A 180 g toy robot hops about 20 mm on tables and smooth floors, and needs 100,000 feet a year, one under each leg, that also lock the leg's lean. The leg turns on a 6 mm post 61 mm above the floor, which leaves 3 mm of its length for the foot; a 4 mm crossbar in the leg, 37.5 mm from the post, is pulled toward it by rubber bands and can be drawn 4 mm outward by hand, and the foot must hold it at leans of −9, 0, 9, 18 and 27 degrees (forward is positive). A brace across the back of the legs reaches 5 mm out past them, into the foot's plane; with the leg upright, its nearest edge lies 24.5 mm behind the post and 19.5 mm below it, and the foot must clear it at every lean. The robot's centre of mass lies about 100 mm above the floor, and moves from over the post to 30 mm ahead of it as the lean changes, yet the robot must stand on a 10 degree slope.

On a 10 degree slope the weight shifts 100 x tan 10° = 18 mm, so the floor contact must reach at least 48 mm ahead of the post and 18 mm behind. The foot touches at two small flats, whose outer ends lie 59 mm ahead and 34 mm behind. An arch between them keeps it from rocking on a bump. The rear edge slants to pass the brace, which comes nearest at −9 degrees and clears it by about 0.45 mm.

It is laser-cut from 3 mm plywood, which fills the post's free length. The pivot hole is 6.3 mm, for a free turn.

Five notches, 4.3 mm wide and 9 degrees apart, open into a curved slot. The teeth end 38.8 mm from the pivot, beyond the seated bar's centre, so the bar bears on straight flanks and isn't wedged out. The slot's outer edge lies at 43.5 mm. Drawn out by 4 mm, the bar clears the teeth by 0.7 mm. The teeth are only about 1.6 mm wide at their narrowest, so their tips are rounded by 0.7 mm against splintering.

The model, in FreeCAD:

```python
"""Foot, drawn flat: the origin is the pivot, y points up and the toe points to -x."""

import math
import FreeCAD as App
import Part
from FreeCAD import Vector

PLY = 3
PIVOT_HOLE = 6.3
PIVOT_Z = 61  # above the floor
FOOT = [(-8.5, 8.5, 3), (-14.5, -44.5, 2), (-63, -52, 4), (-61.5, -62.2, 5), (2.5, -52, 20),
        (36, -63, 4), (36, -50.5, 2), (32.5, -50.5, 0), (7, 8.5, 3)]  # x, y, corner radius
DOWEL_D = 4
DOWEL_R = 37.5
NOTCH_W, LEANS = DOWEL_D + 0.3, (-9, 0, 9, 18, 27)
TOOTH_R, ARC_R = 38.8, 43.5


def rounded(corners):
    """A plate from corners (u, v, radius)."""
    points = [Vector(u, v, 0) for u, v, radius in corners]
    plate = Part.Face(Part.makePolygon(points + points[:1])).extrude(Vector(0, 0, PLY))
    for u, v, radius in corners:
        if radius:
            middle = Vector(u, v, PLY / 2)
            plate = plate.makeFillet(radius, [e for e in plate.Edges
                                              if e.CenterOfMass.distanceToPoint(middle) < 0.01])
    return plate


seat = DOWEL_R - DOWEL_D / 2
arc = Part.makeCylinder(ARC_R, PLY, Vector(0, 0, 0), Vector(0, 0, 1), LEANS[-1] - LEANS[0])
arc.rotate(Vector(0, 0, 0), Vector(0, 0, 1), LEANS[0] - 90)
arc = arc.cut(Part.makeCylinder(TOOTH_R, PLY))
notch = rounded([(0, -NOTCH_W / 2, DOWEL_D / 2), (ARC_R - seat + 1, -NOTCH_W / 2, 0),
                 (ARC_R - seat + 1, NOTCH_W / 2, 0), (0, NOTCH_W / 2, DOWEL_D / 2)])
notch.translate(Vector(seat, 0, 0))
arc = arc.multiFuse([notch.rotated(Vector(0, 0, 0), Vector(0, 0, 1), a - 90) for a in LEANS])
arc = arc.common(Part.makeCylinder(ARC_R, PLY)).removeSplitter()
arc = arc.makeFillet(0.7, [e for e in arc.Edges
                           if abs(e.CenterOfMass.z - PLY / 2) < 0.01
                           and abs(math.hypot(e.CenterOfMass.x, e.CenterOfMass.y) - TOOTH_R) < 0.01])

foot = rounded(FOOT)
foot = foot.common(Part.makeBox(4 * PIVOT_Z, 2 * PIVOT_Z, PLY,
                                Vector(-2 * PIVOT_Z, -PIVOT_Z, 0)))  # toe and heel land on small flats
foot = foot.cut(arc)
foot = foot.cut(Part.makeCylinder(PIVOT_HOLE / 2, PLY))

result = foot.removeSplitter()
Part.show(result)
```
